- Guides a falling shuttle (skirt up to 68 mm) to its waiting place, and carries the pusher's drive.
- Datum: head's middle; x left, y up, z forward.
- Shuttle arrives at y 8, z −37 and must stand upright on the centreline, its back near z −19, below y −55.
- Pusher axis: along x at y −85, z −18. Journals: 8 mm at x −8, 7 mm at x −32, and the last bevel gear's 8 mm hub at x −63. Its 5 mm finger sweeps radius 39.5 at x 0.
- Side shaft: upright at x −50, z −18; 8 mm journal at y −72.
- The bevel gears must stay in mesh at 0.5 N m, about 65 N at the teeth. The last one is fitted from below.
- Fixings: drive cover (±64, 18), z −38; shell bosses (±78, −58), z −63; launcher (±72.5, −94), z −5; circuit board (−78, 9) and (−78, −47), z −33.
- 30,000 a year.

One ABS moulding does both jobs, so the bearings and the shuttle's path can't shift against each other. It starts from a 2 mm plate at z −40 to −38.

The trough is a single smooth V that comes forward from z −37 to −19 as it falls, with no step to catch a feather. Its sides are flat at the top and rise 13 mm over 37 mm by y −55, which centres the cork. The skirt's rim stays at the flat top, where two cheeks, about 71 mm apart, keep a 68 mm skirt from leaning out and within 2 mm of the centreline. A 58 mm skirt, the narrowest in play, can still lean about 7 mm aside over its centred cork, so throws with such shuttles must be tried before the mould is cut. A slot of about 7 mm lets the finger through.

Lugs with moulded bores carry the pusher and the side shaft. The last gear can't enter a closed bore from below, so its hub runs under a claw. The claw's mouth leans back by 15°, so the tooth force seats the hub. A pad takes its end thrust, and a web ties claw, side lug and cheek together against the 65 N.

The claw's bearing is cored through a window in the plate. Only the lugs' bores need side pins. Hollow feet reach back to the shell's bosses.

CAD program (FreeCAD, mm):

```python
"""Cradle frame. The black wall of the chamber, with the bearings of the pusher. A shuttle slides down its one smooth trough and stands in the V, between two cheeks."""

import math
import FreeCAD as App
import Part
from FreeCAD import Vector

THIN = 2.0
DRAFT = 0.7
PLAY = 0.25  # running fit between mouldings
PILOT, PILOT_DEEP, CLEAR, BOSS = 2.3, 11, 3.3, 6.4  # for 2.9 tapping screws
SMALL_PILOT = 1.75
SMALL_BOSS = 5.0
WELL_D, WELL_OUT = 6.0, 9.0  # screw wells
CASE_RIM = -38
FLIPPER_X = 50
JOURNAL = 7
HUB_D = 8
MITRE_BACK = 11.5
MITRE_LONG = 17.5
SIDE_Z = -18
PUSHER_Y = -85
PUSHER_R = 39.5
PUSHER_THICK = 5
PUSHER_ROOM = 0.8
PUSHER_LUGS, SLEEVE_END, LUG_THICK, LUG_R = {-8: HUB_D, -32: JOURNAL}, -34.5, 3.2, 7.5  # place and journal
CLAW_LEAN, CLAW_TIP, CLAW_HIGH = 15, 4, 9  # the last mitre's bearing: its mouth leans back, so that the tooth force seats the hub
PUSHER_SHAFT = (-FLIPPER_X - MITRE_LONG, SLEEVE_END + 7)
FRAME_BACK = CASE_RIM - THIN
FRAME_SCREW = (64, 18)
TROUGH_HALF, TROUGH_TOP, TROUGH_KNEE, TROUGH_END, TROUGH_Z, TROUGH_WING = 36, 8.5, -55, -74, -19, 13
CHEEK = [(CASE_RIM, TROUGH_TOP), (14, TROUGH_TOP), (14, -12), (-5, -45), (-5, TROUGH_END), (CASE_RIM, TROUGH_END)]  # z, y of the trough's side walls
STANDOFF_Z = -63
LOWER_MOUNT = (78, -58)
BOARD_AT = (-78, -19)
BOARD_Z = -33
BOARD_HOLES = [(0, 28), (0, -28)]
DECK_Y = -76
DECK_RISE = 8
DECK_REAR = -5
DECK_SCREW_X = 72.5
TAB_DROP = 17


def sin(angle):
    return math.sin(math.radians(angle))


def cos(angle):
    return math.cos(math.radians(angle))


def tan(angle):
    return math.tan(math.radians(angle))


def polar(start, reach, angle):
    return start[0] + reach * cos(angle), start[1] + reach * sin(angle)


def bearing(a, b):
    return math.degrees(math.atan2(b[1] - a[1], b[0] - a[0]))


def mirrored(half):
    return [*half, *((-x, y) for x, y in reversed(half))]


PUSHER_SLOT = PUSHER_THICK / 2 + PUSHER_ROOM
DECK_SCREW_Y, TAB_Z = DECK_Y + DECK_REAR * sin(DECK_RISE) - TAB_DROP, DECK_REAR * cos(DECK_RISE)


def polygon(corners):
    """The closed wire through those corners."""
    return Part.makePolygon([*corners, corners[0]])


def rod(d, start, end, draft=DRAFT):
    """A round post or core pin of diameter d at start, which narrows toward end; a negative draft widens it."""
    start, run = Vector(*start), Vector(*end) - Vector(*start)
    if draft:
        return Part.makeCone(d / 2, d / 2 - run.Length * tan(draft), run.Length, start, run)
    return Part.makeCylinder(d / 2, run.Length, start, run)


def post(d, at, z0, z1, draft=DRAFT):
    return rod(d, (*at, z0), (*at, z1), draft)


def slab(x0, x1, y0, y1, z0, z1, draft=DRAFT):
    """A block of that outline at z0, which narrows toward z1; a negative draft widens it."""
    lean = abs(z1 - z0) * tan(draft)
    (x0, x1), (y0, y1) = sorted((x0, x1)), sorted((y0, y1))
    ends = [[Vector(x, y, z) for x, y in ((x0 + k, y0 + k), (x1 - k, y0 + k), (x1 - k, y1 - k), (x0 + k, y1 - k))] for z, k in ((z0, 0), (z1, lean))]
    sides = [[ends[0][i - 1], ends[0][i], ends[1][i], ends[1][i - 1]] for i in range(4)]
    return Part.Solid(Part.Shell([Part.Face(polygon(corners)) for corners in ends + sides]))


def rib(a, b, thick, z0, z1, draft=0.5):
    """A rib from a to b, of that thickness at z0."""
    block = slab(0, math.dist(a, b), -thick / 2, thick / 2, z0, z1, draft)
    return block.rotated(Vector(0, 0, 0), Vector(0, 0, 1), bearing(a, b)).translated(Vector(*a, 0))


def pilot(at, z0, z1, d=PILOT):
    """The cored hole for a tapping screw, which enters at z0."""
    return post(d, at, z0, z1, 0.5)


def stepped_pilot(at, z0, z1, d=PILOT):
    """A pilot in a long boss, met by a wider core from the far end."""
    step = z0 + math.copysign(PILOT_DEEP, z1 - z0)
    return [pilot(at, z0, step, d), post(d + 0.7, at, step, z1, -0.5)]


def standoff(at, z):
    """A hollow foot from z back to its boss in the shell, and the room for its screw."""
    return post(WELL_OUT + 0.8, at, STANDOFF_Z, z, -DRAFT), [post(WELL_D + 0.4, at, STANDOFF_Z + THIN, z + 3, -DRAFT), post(CLEAR, at, STANDOFF_Z, z, 0)]


def arched(corners, crown):
    """A block twice as thick as a lug, centred on x = 0; its outline in y and z runs through the corners and back in an arc over the crown."""
    corners = [Vector(-LUG_THICK, y, z) for y, z in corners]
    arc = Part.Arc(corners[-1], Vector(-LUG_THICK, *crown), corners[0]).toShape()
    outline = Part.Wire([*Part.makePolygon(corners).Edges, arc])
    return Part.Face(outline).extrude(Vector(2 * LUG_THICK, 0, 0))


def lug(root, journal=HUB_D):
    """A bearing lug that stands forward from z = root to the side shaft's plane; its bore runs along x."""
    axis = (0, SIDE_Z)
    ear = arched([polar(axis, LUG_R, 175), (-LUG_R - 1.8, root), (LUG_R + 1.8, root), polar(axis, LUG_R, 5)], (0, SIDE_Z + LUG_R))
    half = LUG_THICK / 2 + (SIDE_Z - root) * tan(0.5)
    ear = ear.common(slab(-half, half, -20, 20, root, 0, 0.5))
    return ear.cut(rod(journal + PLAY, (-5, 0, SIDE_Z), (5, 0, SIDE_Z), 0))


SIDE_LUG_IN = MITRE_BACK + 0.25 + LUG_THICK / 2  # from a mitre's apex to the middle of its lug
BOARD_SCREWS = [(BOARD_AT[0] + x, BOARD_AT[1] + y) for x, y in BOARD_HOLES]


def trough(inset):
    """The V trough, which runs out flat under the gearcase's cover, or with an inset the room behind it."""
    wide, levels = TROUGH_HALF + 1, ((TROUGH_TOP, CASE_RIM + 1, 0), (TROUGH_KNEE, TROUGH_Z, TROUGH_WING), (TROUGH_END, TROUGH_Z, TROUGH_WING))
    sections = [polygon([Vector(x, y, z - inset) for x, z in ((-wide, -45), (wide, -45), (wide, root + wing), (0, root), (-wide, root + wing))]) for y, root, wing in levels]
    half = TROUGH_HALF if inset else wide - 0.1
    return Part.makeLoft(sections, True, True).common(slab(-half, half, TROUGH_END + inset + 0.1, TROUGH_TOP - inset - 0.1, FRAME_BACK if inset else CASE_RIM, 0, 0.5))


def pusher_way():
    return slab(-PUSHER_SLOT - 0.2, PUSHER_SLOT + 0.2, -110, PUSHER_Y + PUSHER_R + 1, FRAME_BACK, 0, 0.5)


def across_claw(prism, grow):
    """A prism round the pusher's axis, made as thick as a lug, at the last mitre's hub."""
    half = LUG_THICK / 2 + grow + (SIDE_Z - FRAME_BACK) * tan(0.5)
    block = prism.common(slab(-half, half, -CLAW_TIP - grow, SIDE_LUG_IN + THIN, FRAME_BACK, 0, 0.5))
    return block.translated(Vector(-FLIPPER_X - SIDE_LUG_IN, PUSHER_Y, 0))


def claw():
    """It reaches over the last mitre's hub, on the side to which the teeth push it."""
    prism = Part.makeBox(2 * LUG_THICK, CLAW_TIP + SIDE_LUG_IN + THIN, SIDE_Z + CLAW_HIGH - CASE_RIM, Vector(-LUG_THICK, -CLAW_TIP, CASE_RIM))
    top = [e for e in prism.Edges if abs(e.CenterOfMass.x) < 0.1 and e.CenterOfMass.z > SIDE_Z]
    return across_claw(prism.makeFillet(CLAW_TIP, top), 0)


def claw_room():
    """The bearing under the claw, and the window in the wall through which it is cored."""
    axis, seat = (0, SIDE_Z), (HUB_D + PLAY) / 2
    side, lip = polar(axis, seat, 1), polar(axis, seat, 90 + CLAW_LEAN)
    foot, mouth = polar(side, SIDE_Z - FRAME_BACK + 1, -89), polar(lip, CLAW_TIP, 180 + CLAW_LEAN)
    return across_claw(arched([side, foot, (mouth[0], foot[1]), mouth, lip], polar(axis, seat, 45)), 0.2)


bottom, pad, seat = DECK_SCREW_Y - 5.5, PUSHER_SHAFT[0] - 0.1, (HUB_D + PLAY) / 2
cheek = Part.Face(polygon([Vector(0, y, z) for z, y in CHEEK]))

outline = mirrored([(76, bottom), (86, -66), (86, 8), (72, 26)])
frame = Part.Face(polygon([Vector(x, y, FRAME_BACK) for x, y in outline])).extrude(Vector(0, 0, THIN))
frame = frame.makeFillet(2, [e for e in frame.Edges if e.BoundBox.ZLength > THIN / 2])
frame = frame.fuse(trough(0))
for s in (1, -1):
    wall = cheek.extrude(Vector(s * 50, 0, 0))
    frame = frame.fuse(wall.common(slab(s * (TROUGH_HALF - 0.4), s * (TROUGH_HALF + 2.4), TROUGH_END + 0.1, TROUGH_TOP - 0.1, CASE_RIM, 20, 0.5)))
    foot, room = standoff((s * LOWER_MOUNT[0], LOWER_MOUNT[1]), FRAME_BACK)
    frame = frame.fuse(foot).cut(room)
    at = (s * DECK_SCREW_X, DECK_SCREW_Y)
    frame = frame.fuse(post(BOSS, at, TAB_Z, CASE_RIM, -DRAFT))
    frame = frame.cut([*stepped_pilot(at, TAB_Z, FRAME_BACK), post(CLEAR, (s * FRAME_SCREW[0], FRAME_SCREW[1]), FRAME_BACK, CASE_RIM, 0)])
frame = frame.cut([trough(2.2), pusher_way()])
frame = frame.fuse([lug(CASE_RIM, journal).translated(Vector(x, PUSHER_Y, 0)) for x, journal in PUSHER_LUGS.items()])
side_lug = lug(CASE_RIM).rotated(Vector(0, 0, 0), Vector(0, 0, 1), 90)
frame = frame.fuse(side_lug.translated(Vector(-FLIPPER_X, PUSHER_Y + SIDE_LUG_IN, 0)))
# The last mitre lies in a corner of two ribs, against a pad that takes its thrust and backs it while the shaft is pressed in.
frame = frame.fuse([slab(pad - 2.2, pad, PUSHER_Y - 4.5, PUSHER_Y + seat + 2.4, CASE_RIM, SIDE_Z + 4, 0.5), rib((pad - 1, PUSHER_Y), (pad - 8, PUSHER_Y), 1.8, CASE_RIM, SIDE_Z + 2)])
frame = frame.fuse([rib((pad - 1, y), (pad + 4, y), 2, CASE_RIM, z) for y, z in ((PUSHER_Y + 1, SIDE_Z - seat), (PUSHER_Y + seat + 0.9, SIDE_Z + 2))])
# A claw carries its tooth force, and a web ties claw, side lug and cheek together, so that the mitres stay in mesh at 0.5 N m.
frame = frame.fuse([claw(), rib((-FLIPPER_X - SIDE_LUG_IN, PUSHER_Y + SIDE_LUG_IN), (-TROUGH_HALF - 1, PUSHER_Y + SIDE_LUG_IN), 1.8, CASE_RIM, SIDE_Z - seat - 1)])
frame = frame.cut(claw_room())
frame = frame.fuse([post(SMALL_BOSS, at, BOARD_Z, CASE_RIM, -1) for at in BOARD_SCREWS])
frame = frame.cut([post(SMALL_PILOT, at, BOARD_Z, FRAME_BACK, 0) for at in BOARD_SCREWS])

result = frame.removeSplitter()
Part.show(result)
```
